- Two of these clamp the catch wheel of a robot wrist's brake, one on each face. The wheel must slip between them, and nowhere else.
- Shaft: 15.01 mm across, with two flats 13.8 mm apart.
- Catch wheel: hub 22 mm across, bore 15.2 mm.
- A disc spring, 22 mm across, presses the stack with 150 N at its rim. Behind it lies a setting shim, chosen from 0.2 to 0.8 mm to set each stack's slip torque.
- Slip torque of the pair: 0.28 to 0.33 Nm, at a friction of 0.10 to 0.12.
- Each stack stays clamped for years and slips only when the brake catches a moving or overloaded joint.
- Thin oil; closed housing.
- 24,000 a year.

For slip to happen only on the wheel's faces, the shims must turn with the shaft. The bore is therefore 15.2 mm across with two flats 14 mm apart, which slides over the shaft's flats with 0.1 mm on each side.

The torque sets the ring's size: 0.28 / (2 × 0.10 × 150) gives a mean radius of 9.3 mm. With the 15.2 mm bore that makes it 22 mm outside, the same as hub and spring. The faces then carry 150 N on 199 mm², or 0.75 MPa on average.

That sum takes the pressure as even. The spring presses at the rim, and rings this thin may grip mostly there, at 11 mm: 2 × 0.10 × 150 × 11 is 0.33 Nm, and at a friction of 0.12 it is 0.40 Nm, which is too much. So each stack's slip torque must be measured, and a thinner setting shim fitted where it is too high.

Each shim takes half the torque, about 0.17 Nm, which puts some 31 N on each flat, where the shaft's edge meets it 2.7 mm from the middle. Hardened C45, 0.8 mm thick, bears that without denting. Blanking suits a flat ring at this volume. Phosphate holds the oil, so the faces don't seize during the long wait.

CAD program (CadQuery, mm):

```python
"""Small friction shim."""

import cadquery as cq

FRICTION_T = 0.8

journal_r = 15 / 2
shim_d = 22
flats = 13.8

thickness = FRICTION_T


def friction_shim():
    """Keyed on the shaft's flats, so that the brake slips only on the star wheel's faces."""
    bore = (
        cq.Workplane("XY")
        .circle(journal_r + 0.1)
        .extrude(thickness)
        .intersect(cq.Workplane("XY").rect(shim_d, flats + 0.2).extrude(thickness))
    )
    return cq.Workplane("XY").circle(shim_d / 2).extrude(thickness).cut(bore)


result = friction_shim()
```
